- Closes the tail of a snake robot where its tether leaves. The tail is dragged backward over ladder rungs, so it must not hook on them.
- Datum: the back face of the tail plate, 56 mm across. Two lips on it, 25.6 mm in radius and 1.5 mm high, can centre the part.
- Inside stands a cable clamp, its back face at 18.6 mm, with lugs that reach 12.5 mm from the centre. Wires come in over a flat on the plate's edge, up to 25 mm from the centre, and bend inward under the cap. Two M2.5 screws may pass through it, 9 mm to each side of the centre, into threads below.
- The tether, 6 mm, leaves on the centre through a rubber bush: flange 11 mm across and 1.5 mm thick, lying on the clamp, then a 9 mm sleeve.
- The bush must be held without glue.
- The clamp takes the tether's pull.
- Two a year, for dry indoor use.

A rung should ride up the tail from behind, so the outside blends from the 28 mm rim into a 45° cone. That angle also prints without supports when the cap stands on its end. The material is ABS, with 2 mm walls.

The cap is 20.9 mm high and its end is 2.5 mm thick. The end rests on the clamp, so the two M2.5 screws press plastic on metal and don't bend the cone. The rim stays 0.2 mm off the plate, and its 26 mm inner radius fits over the lips.

A 9 mm hole lets the bush's sleeve out. Round it, a recess 1.2 mm deep takes the 1.5 mm flange. Tightening the screws squeezes the rubber by 0.3 mm, which holds the bush without glue.

The part in build123d (millimetres):

```python
"""Tail cap. z = 0 is its rim. Its end holds the flange of the tether's rubber bush against the clamp."""

from build123d import *

LINK = 70
BODY_R = 28
WALL = 2
GAP = 0.5  # round the bush's flange
PLAY = 0.2  # between the rim and the tail plate
SERVO_L = 46.5
SERVO_NOSE = 11.25
SERVO_END = LINK + SERVO_NOSE - SERVO_L
M25_CLEAR = 2.9
BOARD_T = 1.6
PLATE_T = 6
PLATE_BACK = SERVO_END + PLATE_T
POST_Z = 9
POST_L = 10
PAD_H = 2
TAIL_BOARD_X = PLATE_BACK + PAD_H
CLAMP_T = 5
CLAMP_X = TAIL_BOARD_X + BOARD_T + POST_L
BUSH_D = 9
FLANGE_D, FLANGE_T, BUSH_SQUEEZE = 11, 1.5, 0.3
CAP_BLEND, CAP_END = 16, 2.5
TAIL_TIP = CLAMP_X + CLAMP_T + CAP_END
LOW = (Align.CENTER, Align.CENTER, Align.MIN)
SIDES = (1, -1)


def posts():
    return [(0, side * POST_Z) for side in SIDES]


def cap_profile(inset, top):
    """Half section of the tail cap, or of its inside: a blend from the rim into a 45 degree cone."""
    blend = CAP_BLEND - inset
    with BuildSketch(Plane.XZ, mode=Mode.PRIVATE) as profile:
        with BuildLine():
            knee = CenterArc((BODY_R - CAP_BLEND, 0), blend, 0, 45) @ 1
            Polyline(knee, (knee.X + knee.Y - top, top), (0, top), (0, 0), (BODY_R - inset, 0))
        make_face()
    return profile.sketch


height = TAIL_TIP - PLATE_BACK - PLAY
with BuildPart() as cap:
    revolve(cap_profile(0, height), Axis.Z)
    revolve(cap_profile(WALL, height - CAP_END), Axis.Z, mode=Mode.SUBTRACT)
    Hole(BUSH_D / 2)
    with Locations((0, 0, height - CAP_END)):
        Cylinder(FLANGE_D / 2 + GAP, FLANGE_T - BUSH_SQUEEZE, align=LOW, mode=Mode.SUBTRACT)
    with Locations((0, 0, height)), Locations(*posts()):
        Hole(M25_CLEAR / 2, 2 * CAP_END)

result = cap.part
```
